A machine of 12.5 t rests on a skate's turntable along two parallel lines. You design the piece that forms one line.

Datum is the turntable axis on top of the steel disc, which is 320 across. The centre line of your part lies at x = 105, parallel to y. The machine's flat base must rest 28 above the disc. The slewing ring's raceway, 258 in diameter, runs below, and the load should come down over it. The disc has two countersunk 9 mm holes at x = 105, y = ±88, open from below, where it is 11 thick. Nothing may stand out past the disc's rim.

Normal load is 61 kN, but an uneven base can put all 123 kN on one piece. Riggers will drag steel beams across it. 600 a year.

A solid bar does this job, so I saw it from bright flat bar of S355, 20 × 28, and avoid machining the long faces.

At x = 105 the raceway passes below y = ±75. A length of 204 covers both crossings and the screw holes, and the far corners lie at a radius of 154, inside the disc's 160.

The top has 1.5 mm radii along its edges and 4 mm bevels at its ends, which leave a flat of about 196 × 17. The full 123 kN on it gives 37 MPa, far below yield, so a bar survives even when the other one carries nothing.

Two M8 threads, 18 deep, lie in the underside. M8 × 25 countersunk screws pass the 11 mm of disc and hold 14 in the bar. Nothing interrupts the top, and a battered bar can be exchanged, but the disc must come off first, as the slewing ring covers the screws' heads.

CAD program (build123d, mm):

```python
"""Load bar. The origin is the middle of its underside, which lies on the disc at x = 105, y = 0 from the turntable axis."""

from math import radians, tan
from build123d import *

BAR_L = 204
BAR_W = 20
BAR_H = 28
BAR_END = 4
BAR_EDGE = 1.5
BAR_SCREW_Y = 88
PITCH = {3: 0.5, 4: 0.7, 5: 0.8, 6: 1, 8: 1.25, 10: 1.5}
TAP_DRILL = {4: 3.3, 5: 4.2, 6: 5, 8: 6.8, 10: 8.5}
THREAD_DEPTH = {"cover": 11, "ring": 8, "bar": 18, "gearbox": 18, "case": 23, "puller": 12, "clip": 11}


def drill_depth(d, depth):
    """How far the full diameter of the tap drill goes for a blind thread."""
    return round(depth + 3 * PITCH[d])


def tapped(plane, d, depth):
    """Cuts a blind tapped hole into the face on which the plane lies."""
    r, deep = TAP_DRILL[d] / 2, drill_depth(d, depth)
    with BuildSketch(Plane(plane.origin, x_dir=plane.x_dir, z_dir=-plane.y_dir)) as section:
        Polygon((0, 0), (0, -deep - r / tan(radians(59))), (r, -deep), (r, -depth), (d / 2, -depth), (d / 2, 0), align=None)
    revolve(section.sketch, axis=Axis(plane.origin, plane.z_dir), mode=Mode.SUBTRACT)


with BuildPart() as bar:
    with BuildSketch(Plane.XZ):
        RectangleRounded(BAR_W, BAR_H, BAR_EDGE, align=(Align.CENTER, Align.MIN))
    extrude(amount=BAR_L / 2, both=True)
    with BuildSketch(Plane.YZ), Locations((BAR_L / 2, BAR_H), (-BAR_L / 2, BAR_H)):
        RegularPolygon(BAR_END, 4)
    extrude(amount=BAR_W, both=True, mode=Mode.SUBTRACT)
    for y in (BAR_SCREW_Y, -BAR_SCREW_Y):
        tapped(Plane((0, y, 0), z_dir=(0, 0, -1)), 8, THREAD_DEPTH["bar"])

result = bar.part
```
